This slide holds a 380 g breaker on the lower lip of a top-hat rail, and a screwdriver from below must pull it off. Measured from the rail's front face and mid height, the lip is 1 mm thick and its edge lies 17.5 mm down. The case offers a channel 12 mm wide that starts 2 mm in front of the face, with a top stop 21 mm down; above that stop only the space from 0.5 mm behind the face is free. Side grooves 14.6 mm across lie 0.1 to 1.9 mm in front of the face, 21.1 to 29.5 mm down. Below 36.8 mm the channel is open only from 2.5 mm behind the face; the case ends 44 mm down, and nothing may pass 5.5 mm behind the face. A spring of 2.2 mm bore stands 0.2 mm behind the face on a seat 36.8 mm down, is 9.8 mm long at rest and gives 7 N on the rail. Yearly need: 1,000,000.

The latch must ride over the lip when pushed on, take up play, and come off with a short pull. I mould it in glass-filled, flame-retardant PA6, parted in the middle plane.

The nose rises to 15.3 mm below mid height, so it must drop 2.2 mm to clear the lip; the grooves allow about 2.5 mm. Its holding face slopes at 14°. On a 1 mm lip it settles 0.8 mm below its stop, and 7 N/tan 14° presses with about 28 N, friction aside. The outer slope lets the lip push the latch down during mounting.

A 6 mm high head has two ribs that run in the side grooves, and is cored through to avoid a lump. Under it, a 1.9 mm pin guides the spring. A flat web 2.65 mm thick runs down behind the spring and stands 2 mm out of the case, with a groove 1.6 mm wide and 1.3 mm deep for the screwdriver.

The model, in CadQuery:

```python
"""Rail latch. Its nose rides over the lower lip of the EN 60715 rail, then wedges it at 14 degrees; a screwdriver in the groove of its tail pulls it off."""

import cadquery as cq

HEIGHT = 88
DRAFT = 0.6
END = HEIGHT / 2
RAIL = 17.7
BACK = 5.5
BAY_X = 0.5
CHANNEL_X = -2
CHANNEL_Z = 6
GROOVE_Z = 7.3
GUIDE_TOP = -21
GUIDE_L = 6
CATCH, LATCH_WEB, LATCH_TAIL, LATCH_SEAT_X = [(0.7, -17.9), (1.35, -15.3)], BAY_X + 2, 2, 0.2


def block(x0, y0, x1, y1, start, end, draft=0):
    """A rib between two corners and two heights; draft narrows it toward the end."""
    return (
        cq.Workplane("XY", origin=((x0 + x1) / 2, (y0 + y1) / 2, start))
        .rect(abs(x1 - x0), abs(y1 - y0))
        .extrude(end - start, taper=draft)
    )


front, web, back, top, foot, tail = CHANNEL_X + 0.2, LATCH_WEB + 0.05, BACK - 0.3, GUIDE_TOP, GUIDE_TOP - GUIDE_L, -END - LATCH_TAIL
middle = (top + foot) / 2
side = CHANNEL_Z - 0.15

# nose
half = (
    cq.Workplane("XY")
    .polyline([
        (CATCH[0][0], middle),
        (back, middle),
        (back, -RAIL - 0.3),
        (CATCH[1][0] + 1, CATCH[1][1]),
        CATCH[1],
        CATCH[0],
    ])
    .close()
    .extrude(side, taper=DRAFT)
)

# back of the web, down to the rounded tail
spine = (
    cq.Workplane("XY")
    .moveTo(web + 1.3, top)
    .lineTo(web + 1.3, tail)
    .lineTo(back - 0.5, tail)
    .tangentArcPoint((0.5, 0.5))
    .lineTo(back, top)
    .close()
    .extrude(side, taper=DRAFT)
)

# window in the guide
window = (
    cq.Workplane("XY", origin=(1.7, middle, 0))
    .placeSketch(cq.Sketch().rect(2.6, GUIDE_L - 3).vertices().fillet(0.6))
    .extrude(CHANNEL_Z, taper=-DRAFT)
)

half = (
    half.union(spine)
    .union(block(front, foot, back - 0.7, top, 0, side, DRAFT))  # guide
    .union(block(web, tail + 2.6, back - 0.7, middle, 0, side, DRAFT))  # web above the groove
    .union(block(web, tail, back - 0.7, tail + 1, 0, side, DRAFT))  # lip below the groove
    .cut(window)
    .union(block(front + 0.1, top - 0.2, -0.15, foot + 0.1, CHANNEL_Z - 1, GROOVE_Z - 0.15))
)

# spring guide
spring_guide = cq.Workplane("XZ", origin=(LATCH_SEAT_X, foot + 0.5, 0)).circle(0.95).extrude(7)

result = half.mirror("XY", union=True).union(spring_guide)
```
